Pressing this red button opens a circuit breaker by hand. It sits in the steel front panel and pushes a flat steel slide behind it.

Datum: the button's axis and the back of the panel, which is 3 mm thick.
- Panel hole: 16.4 mm.
- Stroke: 13 mm inward. The finger must still have something to press on at the end.
- A spring behind the slide returns the button with 3 to 10 N; it must not come out through the panel.
- The slide is 3 mm thick and stands upright. Its tang, 6 mm high, reaches 17 mm forward of the datum. Above the tang a shoulder stands 2 mm behind the datum. Below the axis the slide comes right up to the panel.
- Finger force: up to 50 N.
- The switchboard is indoors, -5 to 40 °C, near parts that can arc.
- 4,000 a year.

Melamine is a thermoset, so heat near an arc doesn't soften it. It also insulates the finger from the metal behind, and its red goes right through, so wear doesn't show. It is pressed from a weighed pellet in a simple mould.

The body is 16 mm in diameter and 22 mm long. Of that length 3 mm lies in the panel and 13 mm is stroke, so 6 mm still stands out when the button is fully pressed. A slight taper lets it leave the mould, and the front edge is rounded by 1 mm for the finger.

Behind the panel an 18 mm collar, 2 mm thick, keeps the button in. The slide's shoulder bears on the collar's back. Below the axis a 3.4 mm slot through the collar lets the slide come up to the panel.

The tang is glued into a socket that measures 3.3 × 6.3 mm at its bottom and widens toward its mouth. It ends 5 mm short of the front, leaving solid material under the finger.

The socket's 0.3 mm of play is there for the sheet. The slide is zinc-plated 3 mm sheet, which can measure 3.12 mm, and in a socket with only 0.05 mm of play such a tang sticks 4 mm short of the bottom. A gap-filling glue takes up the play.

The part in CadQuery (millimetres):

```python
"""Button. Its collar bears on the back of the front plate, z = 0."""

import math

import cadquery as cq

TANG_PLAY = 0.3  # for the sheet's tolerance and its zinc; a gap-filling glue takes it up
SEAT_DRAFT = 0.5
LINK_T = 3
BUTTON_D, BUTTON_L = 16, 22
BUTTON_COLLAR_T = 2
TANG_L = 17
TANG_W = 6

slot_l = TANG_L + BUTTON_COLLAR_T
slot_growth = 2 * slot_l * math.tan(math.radians(SEAT_DRAFT))

# The slot widens towards the back of the collar.
slot = (
    cq.Workplane("XY", origin=(0, 0, TANG_L))
    .rect(LINK_T + TANG_PLAY, TANG_W + TANG_PLAY)
    .workplane(offset=-slot_l)
    .rect(LINK_T + TANG_PLAY + slot_growth, TANG_W + TANG_PLAY + slot_growth)
    .loft()
)

collar = cq.Workplane("XY").circle((BUTTON_D + 2) / 2).extrude(-BUTTON_COLLAR_T)

notch = (
    cq.Workplane("XY")
    .box(2 * 1.7, BUTTON_D, BUTTON_COLLAR_T, centered=(True, False, False))
    .translate((0, -BUTTON_D, -BUTTON_COLLAR_T))
)

button = (
    cq.Workplane("XY")
    .circle(BUTTON_D / 2)
    .extrude(BUTTON_L, taper=SEAT_DRAFT)
    .edges(">Z")
    .fillet(1)
    .union(collar)
    .cut(slot)
    .cut(notch)
)

result = button
```
